Design the button that the index finger presses to start each stroke of an electronic pipette. It works a small switch: 2.5 N, 0.25 mm of travel, returned by the switch's own dome.

Take the tip of the switch's plunger as origin, y outwards towards the finger, z up. The housing is slotted and open at the top, so the button drops in. Its inner slot is 6.7 mm wide and ends at y = 1.5 at the top, narrowing to 6.4 and 1.35 at z = −9. From there a slot 3.7 mm wide at the top and 3.4 at its floor leads out to the housing's front at y = 8.1. The narrow slot's floor is at z = −9.0. After assembly a fixed shelf covers both slots at z = 4.9.

The button must not fall out, rattle much or jam when pressed off centre. Gloved fingers use it thousands of times a day, and it is wiped with 70% ethanol. 3,000 a year.

The slots suggest a T in plan: a flange inside that cannot pass the narrow slot, a blade through it, and a cap outside. One ABS moulding does all three.

The flange is 6 mm wide and 1.2 thick. It rests on the plunger and has 0.3 mm of play to the front of its slot at the top and 0.15 at the bottom, so the switch is never held down. The 3.2 mm blade has 0.25 mm on each side at the top of its slot and 0.1 at the floor. Blade and flange are 13.5 mm tall and fill the height between floor and shelf with 0.4 mm of play; this is what limits tipping when the finger lands on the cap's edge.

The cap is Ø11, with a rounded rim for a gloved finger. Its back is at y = 8.5 in the middle, 0.4 mm off the housing. After the full 0.25 mm of travel there is still 0.15 mm, so the switch bottoms first.

CAD program (FreeCAD, mm):

```python
"""Trigger. A round cap on a blade, whose flange rests on the switch; y points out of the handle."""

import FreeCAD as App
import Part
from FreeCAD import Vector

SWITCH_H = 2.5
DRUM_TOP = 173.9
POD_FLOOR = 160.3
TRIGGER_Y, TRIGGER_Z, TRIGGER_D, TRIGGER_CAP = 43.8, 169.3, 11, 2.6
BLADE_W, TRIGGER_FLANGE = 3.2, (6, 1.2)
TRIGGER_BOARD_Y = 29.9
TRIGGER_BACK = TRIGGER_BOARD_Y + SWITCH_H


def polygon(points):
    """A flat face with these corners."""
    return Part.Face(Part.makePolygon(points + points[:1]))


reach, r = TRIGGER_Y - TRIGGER_BACK, TRIGGER_D / 2
low, high = POD_FLOOR + 0.1 - TRIGGER_Z, DRUM_TOP - TRIGGER_Z

cap = polygon([
    Vector(0, reach - TRIGGER_CAP - 0.3, 0),
    Vector(r, reach - TRIGGER_CAP, 0),
    Vector(r, reach - 0.3, 0),
    Vector(1, reach, 0),
    Vector(0, reach, 0),
]).revolve(Vector(0, 0, 0), Vector(0, 1, 0), 360)
rim = [e for e in cap.Edges if abs(e.CenterOfMass.y - (reach - 0.3)) < 0.01]
cap = cap.makeFillet(1.5, rim)

blade = polygon([
    Vector(-BLADE_W / 2, 0, low),
    Vector(-BLADE_W / 2, reach - 4.5, low),
    Vector(-BLADE_W / 2, reach - 2, 1 - r),
    Vector(-BLADE_W / 2, reach - 2, high),
    Vector(-BLADE_W / 2, 0, high),
]).extrude(Vector(BLADE_W, 0, 0))

flange = Part.makeBox(TRIGGER_FLANGE[0], TRIGGER_FLANGE[1], high - low, Vector(-TRIGGER_FLANGE[0] / 2, 0, low))

result = cap.multiFuse([blade, flange]).removeSplitter()
Part.show(result)
```
